Each gripper frame has two of these, one at either end, hanging from the frame's beams and carrying the jaws. That makes 600 a year, and both ends should be the same part.

The datum is the middle of the top edge. The beams rest on that edge and are held by M8 screws from above, at 156 and 266 mm either side of the middle. The jaws hang on square bars against the inner face, 166 below the top edge. Each bar takes two M8 screws from outside, 90 apart. To suit bag widths, these screws may stand anywhere from 265 down to 40 mm from the middle, at 45 pitch.

On the front end only, two electrical units sit outside, each on two M6 screws 110 apart, 28 below the top edge, centred at −190 and +202. Each end carries 1.9 kN with acceleration, and every kilogram comes off the robot's payload.

Every kilogram counts and all the joints lie in one plane, so this is a flat plate of 6061-T6, 580 by 183 mm, laser-cut. It is 20 mm thick because the M8 threads go into its top edge, 16 deep, and need metal on both sides. Four of them share 1.9 kN, about 0.5 kN each.

The width setting needs no slots. Six plain 9 mm holes a side, from 265 to 40 at 45 pitch, hold the jaws positively, where a clamped slot could creep under shaking. They lie 17 mm above the lower edge.

Three windows between the top strip and the row of holes take out about 2 kg. The strip below them stays 58 mm high and carries the jaws.

The M6 threads for the electrical units are in both plates, though only the front one uses them. Four spare threads cost less than a second part number.

The model, in CadQuery:

```python
"""End plate, drawn lying flat. The origin is the middle of the top edge, on the inner face.

As the plate hangs, y (FAR) points up, z (UP) points outward, and x runs to the right as seen from outside.
"""

import cadquery as cq

SIDES = (-1, 1)
PITCH = {8: 1.25}
CLEAR = {8: 9}


def rect(x0, x1, y0, y1, r):
    """A block as thick as the plate, with rounded upright edges."""
    return (
        cq.Workplane("XY")
        .center((x0 + x1) / 2, (y0 + y1) / 2)
        .rect(x1 - x0, y1 - y0)
        .extrude(PLATE_T)
        .edges("|Z")
        .fillet(r)
    )


PLATE_T = 20
FRAME_Y = 290
BEAM_W = 158
BEAM_Z = -12
BEAM_Y = FRAME_Y - BEAM_W / 2
END_H = 183
INDEX_Z = -178
INDEX_PITCH = 45
INDEX_Y = 265
VALVE_AT, JUNCTION_AT, UNIT_SCREWS = (-190, -40), (202, -40), (-55, 55)

beam_points = [(i * BEAM_Y + j * 55, 0) for i in SIDES for j in SIDES]
index_points = [(s * (INDEX_Y - k * INDEX_PITCH), INDEX_Z - BEAM_Z) for k in range(6) for s in SIDES]
unit_points = [(y + u, z - BEAM_Z) for y, z in (VALVE_AT, JUNCTION_AT) for u in UNIT_SCREWS]
# the unit positions are measured from the beam, like the index holes
windows = [rect(-120, 120, -125, -28, 20), *(rect(y - 50, y + 50, -125, -50, 20) for y in (-200, 200))]

part = rect(-FRAME_Y, FRAME_Y, -END_H, 0, 4)
for window in windows:
    part = part.cut(window)

# Clearance holes for M8 screws, and M6 threads right through
part = part.cut(cq.Workplane("XY").pushPoints(index_points).circle(CLEAR[8] / 2).extrude(PLATE_T))
part = part.cut(cq.Workplane("XY").pushPoints(unit_points).circle(6 / 2).extrude(PLATE_T))

# M8 threads in the top edge. A blind thread is drilled three pitches deeper.
top_edge = cq.Workplane("XZ", origin=(0, 0, PLATE_T / 2)).pushPoints(beam_points)
part = part.cut(top_edge.circle(8 / 2).extrude(16))
part = part.cut(top_edge.circle((8 - PITCH[8]) / 2).extrude(16 + 3 * PITCH[8]))

result = part
```
